This part carries a toy robot's arm and turns with it. A crank inside the body swings it, but a forced arm must slip against the crank. Distances run along the shoulder's axis from the body's outer face, positive outward.

- Body wall: from -1.6 to 0, with a 12.25 mm hole in which the part turns.
- Crank: bore 6.7 mm, from -8.5 to -2.8. It must stay on.
- Between crank and part goes a rubber ring of 8 mm bore and 1.5 mm cord, squeezed to 1.2 mm however hard the assembler tightens.
- Shoulder shells: they clamp the part between faces 3 mm apart at +20.3, where their 2.6 mm screw crosses the axis. Their opening at the body is 3.4 × 10.1 mm.
- The raised arm's lug must be stopped at +24.5, 4.8 mm below the axis.
- Slip torque: up to 0.3 N·m.
- 200,000 a year.

Three jobs follow each other along the axis. Inside, a 6.6 mm spigot turns in the crank. It ends 0.03 mm beyond the crank's back, and a flange-head screw seats on that end. The screw can be driven tight without changing the ring's squeeze, which the lengths alone set. An 8 mm step centres the ring, and a 12 mm flange presses it and runs in the body's wall.

Outside, a flat blade goes between the shoulder shells. It tapers in height from 10 mm at the flange to 9.6 mm at the tip and is about 3 mm thick at the cross hole, so the shells grip it and it can't turn in them. At 0.3 N·m its shear stress just before the hole is about 300/24 = 12.5 MPa. Its lower edge at the tip is the raised arm's stop.

I choose acetal because the flange rubs at every swing, and the spigot whenever the arm slips. The mould parts on the flange, and one slide cores the cross hole.

The part in FreeCAD (millimetres):

```python
"""Shoulder peg. A spigot that turns in the crank, a flange that presses the ring, and the blade that the shoulder is screwed to."""

import math
import FreeCAD as App
import Part
from FreeCAD import Vector


def tan(angle):
    return math.tan(math.radians(angle))


WALL = 1.6
SCREW = 2.6
PILOT = 0.79  # a pilot hole's size, in screw diameters
CLEAR_HOLE = 2.9
FAR = 70  # the cross hole's tool runs out this far, well past the blade
END_PLAY = 0.2
PEG_JOURNAL = 12
CRANK_X = -7
CRANK_THICK = 3
PEG_SPIGOT, PEG_FLANGE, CLUTCH_RING = 6.6, (-WALL, 0.35), 8  # a rubber ring between peg and crank lets a forced arm slip
PEG_END = CRANK_X - CRANK_THICK / 2 - 0.03
PAD_SCREW, PEG_BLADE, PEG_BLADE_END = (20.3, 0), (3, 10), 24.5
RING_GAP = 1.2


def drum(profile):
    """A full round body about the X axis under a profile of corners (radius, level)."""
    closed = [(0, profile[0][1]), *profile, (0, profile[-1][1]), (0, profile[0][1])]
    section = Part.Face(Part.makePolygon([Vector(level, radius, 0) for radius, level in closed]))
    return section.revolve(Vector(0, 0, 0), Vector(1, 0, 0), 360)


def rectangle(x, a, b):
    """A rectangle across the X axis at x, reaching a and b to each side along Y and Z."""
    return Part.makePolygon([Vector(x, -a, -b), Vector(x, a, -b), Vector(x, a, b), Vector(x, -a, b), Vector(x, -a, -b)])


def pilot(start, end, d=SCREW, draft=0.6):
    """The tapered hole that a tapping screw cuts its thread in, along the X axis."""
    radius = (PILOT * d + 0.06) / 2
    length = end - start
    return Part.makeCone(radius, radius - length * tan(draft), length, Vector(start, 0, 0), Vector(1, 0, 0))


def peg_hole():
    start = -PEG_BLADE[0] / 2 - 0.4
    return Part.makeCylinder(CLEAR_HOLE / 2, FAR - start, Vector(PAD_SCREW[0], start, PAD_SCREW[1]), Vector(0, 1, 0))


(thick, wide), (back, face), end = PEG_BLADE, PEG_FLANGE, PEG_END
seat = back - RING_GAP + END_PLAY
body = drum([(PEG_SPIGOT / 2 - 0.4, end), (PEG_SPIGOT / 2 - 0.05, end + 0.4), (PEG_SPIGOT / 2, seat), (CLUTCH_RING / 2, seat),
             (CLUTCH_RING / 2, back), (PEG_JOURNAL / 2, back), (PEG_JOURNAL / 2, face)])

half_thick, half_wide = thick / 2 + 0.17, wide / 2
inset = PEG_BLADE_END * tan(0.5)
blade = Part.makeLoft([rectangle(0, half_thick, half_wide),
                       rectangle(PEG_BLADE_END, half_thick - inset, half_wide - inset)], True, True)

part = body.fuse(blade).removeSplitter()
result = part.cut(pilot(end - 0.5, end + 8.6)).cut(peg_hole())
Part.show(result)
```
